A servo motor's rotor core is 50 mm long and made of 100 of these sheets, in two packs of 50, so 1,000,000 are needed a year. They press on a 24.04 mm shaft with a keyway 6 mm wide and 1.8 deep, and each pack carries six magnet shells of 24 mm inner radius, 50° wide, which have to be placed evenly. The stator round it has 18 slots, and to cut cogging the two packs' magnets should stand half a slot pitch, 10°, apart.

Two packs with magnets 10° apart would seem to need two sheets. One does it: the gaps between the magnets stand 5° off the key tab and its sixths of a turn, and the rear pack is turned over, which puts them 5° off the other way. That saves a second die.

The sheet is 0.5 mm M400-50A, punched in a progressive die, 48 mm across to suit the magnets' inner radius. Between neighbouring magnets there is 10° of rim, 4.2 mm. A rib 4 mm wide and 1 mm high stands in each gap, so the magnets are placed without a jig.

The 24 mm bore is 0.04 mm tight on the shaft. Its tab is 5.95 mm wide and 1.5 deep, and clears the floor of the keyway. Six 5 mm holes lighten the core; they lie under the magnets' middles, where little flux runs round the ring.

The part in CadQuery (millimetres):

```python
"""Rotor lamination."""

import math
import cadquery as cq

SHEET = 0.5
SLOTS = 18
SLOT_PITCH = 360 / SLOTS
TIP_R = 0.3
POLES, MAGNET_RINGS = 6, 2
CORE_D = 48
CORE_BORE = 24
CORE_HOLE_D, CORE_HOLE_CIRCLE = 5, 33
MAGNET_STAGGER = SLOT_PITCH / MAGNET_RINGS  # cancels the odd orders of cogging, and the magnets' arc the even ones
POLE_RIB_WIDTH, POLE_RIB = 4, 1  # ribs between the poles place the magnets
KEY_WIDTH = 6
TAB_DEPTH = 1.5


def polar(radius, angle):
    return radius * math.cos(math.radians(angle)), radius * math.sin(math.radians(angle))


def circle_of(diameter, count, start=0):
    return [polar(diameter / 2, start + 360 * k / count) for k in range(count)]


CORE_HOLES = circle_of(CORE_HOLE_CIRCLE, POLES, MAGNET_STAGGER / 2)


def core_bore():
    """The bore of a rotor lamination, with the tab that enters the shaft's keyway."""
    tab = (
        cq.Workplane("XY")
        .center(0, CORE_BORE / 2)
        .rect(KEY_WIDTH - 0.05, 2 * TAB_DEPTH)
        .extrude(SHEET)
        .edges("|Z")
        .fillet(TIP_R)
    )
    return cq.Workplane("XY").circle(CORE_BORE / 2).extrude(SHEET).cut(tab)


def core_rim():
    """The outline of a rotor lamination. Its ribs stand half the stagger off the tab, so a pack that is turned over takes the other half."""
    rib = (
        cq.Workplane("XY")
        .rect(2 * POLE_RIB, POLE_RIB_WIDTH)
        .extrude(SHEET)
        .edges("|Z")
        .fillet(TIP_R)
        .val()
    )
    ribs = (
        cq.Workplane("XY")
        .polarArray(CORE_D / 2, 180 / POLES + MAGNET_STAGGER / 2, 360, POLES)
        .eachpoint(lambda loc: rib.moved(loc), True)
    )
    return cq.Workplane("XY").circle(CORE_D / 2).extrude(SHEET).union(ribs)


result = (
    core_rim()
    .cut(core_bore())
    .pushPoints(CORE_HOLES)
    .circle(CORE_HOLE_D / 2)
    .cutThruAll()
)
```
